The torch of a welding robot is clamped in a saddle above a shock sensor, and a rigid link is needed between the two, 300 a year. Taking the centre of the sensor's 28 mm nose as datum, forward and up, the nose has an M8 thread 14 mm deep on its axis and a 4 mm dowel 9.5 mm above it, standing 7 mm proud; the saddle's foot, 22 mm wide, rests at a height of 100 mm, with M6 screws at -19 and -6 and 4 mm dowels at (-24, 6 to the left) and (-1, 6 to the right). The torch's centre line is 133 mm up, where 180 N may act in any direction, and the sensor's 68 mm body begins 30 mm behind the nose's face.

The link must rise 100 mm and lean back over the sensor without touching it. One side profile does that, so I mill it from 6061-T6 bar, 22 mm wide like the saddle's foot, with the lower end rounded to 11 mm.

The foot is 39 mm deep at its heel, and the top face runs from 31 mm behind the nose's face to 3 mm ahead. One M8 screw holds the foot. Its head is sunk to leave 18 mm of grip, so an M8 × 30 enters the nose by 12 mm.

A sideways 180 N at 133 mm twists the foot with 24 N m. About the dowel that is 180 N × 123.5 mm, or 22 N m, and the screw's grip must hold it. Tightened to 25 N m, the M8 presses the foot on with 25 / (0.2 × 0.008), or 15.6 kN; with a friction of 0.15, at 11 mm from the dowel on average, that holds 26 N m. Should the foot slip, it turns about 3° until its 9 mm hole meets the screw. The dowel then bears 2.5 kN at 9.5 mm, or 90 MPa on its 4 × 7 mm in the aluminium. Bending just above the foot is about 9 MPa.

The top has two M6 threads 15 mm deep and two reamed holes for the saddle's dowels, set diagonally to keep them apart.

The model, in OpenSCAD:

```openscad
// Torch stay. x is forward, y to the left and z up; the centre of the nose's face is at (196, 0, 0).

$fn = 96;
eps = 0.2;

STOCK = 3;        // a counterbore's cutter starts so far above its hole's mouth
M6_PITCH = 1;
M6_TAP_DRILL = 5;
M8_CLEAR = 9;
POINT = 140;      // of the drill

NOSE_X = 196;
STAY_W = 22;
STAY_TOP = 100;
STAY_HEEL = -16;
STAY_BACK = 235;
STAY = [[NOSE_X, STAY_HEEL], [STAY_BACK, STAY_HEEL], [199, STAY_TOP], [165, STAY_TOP], [NOSE_X, 16]];  // x, z
STAY_BEND = 9;    // radius where the nose's face meets the slope
STAY_BOLT_SINK = [14, 21];  // diameter, depth
STAY_DOWEL_Z = 9.5;
STAY_DOWEL_DEPTH = 8;
CLAMP_X = 152;
STAY_TAPS_X = [177, 190];
STAY_TAPS_LENGTH = 15;
SADDLE_DOWELS = [[172, 6, STAY_TOP], [195, -6, STAY_TOP]];
DOWEL_D = 4;
SADDLE_DOWEL_LENGTH = 12;

// Holes have their mouth at the origin and go down along -z.
module blind_hole(d, depth) {
    rotate_extrude()
        polygon([
            [0, eps], [d / 2, eps], [d / 2, -depth],
            [0, -depth - d / 2 / tan(POINT / 2)]
        ]);
}

module tapped_hole(d, core, pitch, length) {
    blind_hole(core, length + 3 * pitch);
    translate([0, 0, -length])
        cylinder(d = d, h = length + eps);
}

module counterbored_hole(d, depth, sink) {
    translate([0, 0, -depth - eps])
        cylinder(d = d, h = depth + eps);
    translate([0, 0, -sink[1]])
        cylinder(d = sink[0], h = sink[1] + STOCK);
}

module stay_side_view() {
    offset(r = -STAY_BEND) offset(delta = STAY_BEND)
        polygon(STAY);
}

module stay_front_view() {
    hull()
        for (z = [STAY_HEEL + STAY_W / 2, STAY_TOP + 20])
            translate([0, z]) circle(d = STAY_W);
}

module stay() {
    difference() {
        intersection() {
            rotate([90, 0, 0])
                linear_extrude(STAY_W + 2 * eps, center = true)
                    stay_side_view();
            translate([CLAMP_X, 0, 0])
                rotate([90, 0, 90])
                    linear_extrude(100)
                        stay_front_view();
        }

        // stay bolt
        translate([STAY_BACK, 0, 0])
            rotate([0, 90, 0])
                counterbored_hole(M8_CLEAR, STAY_BACK - NOSE_X, STAY_BOLT_SINK);

        // stay dowel
        translate([NOSE_X, 0, STAY_DOWEL_Z])
            rotate([0, -90, 0])
                blind_hole(DOWEL_D, STAY_DOWEL_DEPTH);

        // taps for the saddle bolts
        for (x = STAY_TAPS_X)
            translate([x, 0, STAY_TOP])
                tapped_hole(6, M6_TAP_DRILL, M6_PITCH, STAY_TAPS_LENGTH);

        // saddle dowels, half in the stay
        for (p = SADDLE_DOWELS)
            translate(p)
                blind_hole(DOWEL_D, SADDLE_DOWEL_LENGTH / 2 + 1.5);
    }
}

stay();
```
